Used pipette tips leave the machine through a hole in the deck, and we need the tube that guides them. Take the deck's top face as zero. The plate is 10 mm thick and the hole is 40 mm in diameter. A waste bin stands below with its rim at -70 mm, and is drawn out sideways.

The tips are 96 mm long and 7.6 mm across at the widest. The arm stops over the hole's centre with the tip's lower end at +45 mm, and pushes the tip off. At least 25 mm of it should already be inside the tube, so that it cannot miss. The ejector comes down to +132.5 mm. The tips are wet with samples of pH 4 to 9 or alcohol, and drips must not creep along the deck's underside. The user lifts the tube out for rinsing, without tools. Quantity: 30 a year, one per machine.

A standard stainless pipe, 42.4 mm outside and 36 mm inside, is almost the finished part. Its bore leaves 14 mm all round the widest part of a tip, and 304 stands the samples and the rinsing.

The lower 25 mm is turned down to 39.8 mm. That drops into the 40 mm hole, and the step left above it rests on the deck with a ring 1.2 mm wide. Its own weight holds it, so it lifts straight out. The turned end reaches 15 mm below the plate, so drops fall from its edge and not from the deck. It stays 45 mm above the bin's rim, clear of the bin as it is drawn out.

Above the deck the tube stands 81 mm high. The tip's end is then 36 mm inside before the tip is let go, and the ejector still has 51.5 mm of air.

The part in FreeCAD (millimetres):

```python
"""Waste chute."""

import FreeCAD as App
import Part
from FreeCAD import Vector

DECK_T = 10
CHUTE_D = 42.4
CHUTE_SEAT = 40
CHUTE_BORE = 36
CHUTE_H = 81
CHUTE_BELOW = DECK_T + 15


def turned(profile):
    """A round piece from its half section, (radius, z) by (radius, z)."""
    points = [Vector(r, 0, z) for r, z in profile]
    face = Part.Face(Part.makePolygon(points + points[:1]))
    return face.revolve(Vector(0, 0, 0), Vector(0, 0, 1), 360)


def make_chute(height):
    """A tube that stands on its shoulder in the deck, so high above the deck's top face at z = 0."""
    bore, seat, outer = CHUTE_BORE / 2, CHUTE_SEAT / 2 - 0.1, CHUTE_D / 2
    below = -CHUTE_BELOW
    return turned([(bore, below), (seat - 0.5, below), (seat, below + 0.5), (seat, 0), (outer, 0), (outer, height - 1), (outer - 1, height), (bore, height)])


result = make_chute(CHUTE_H)
Part.show(result)
```
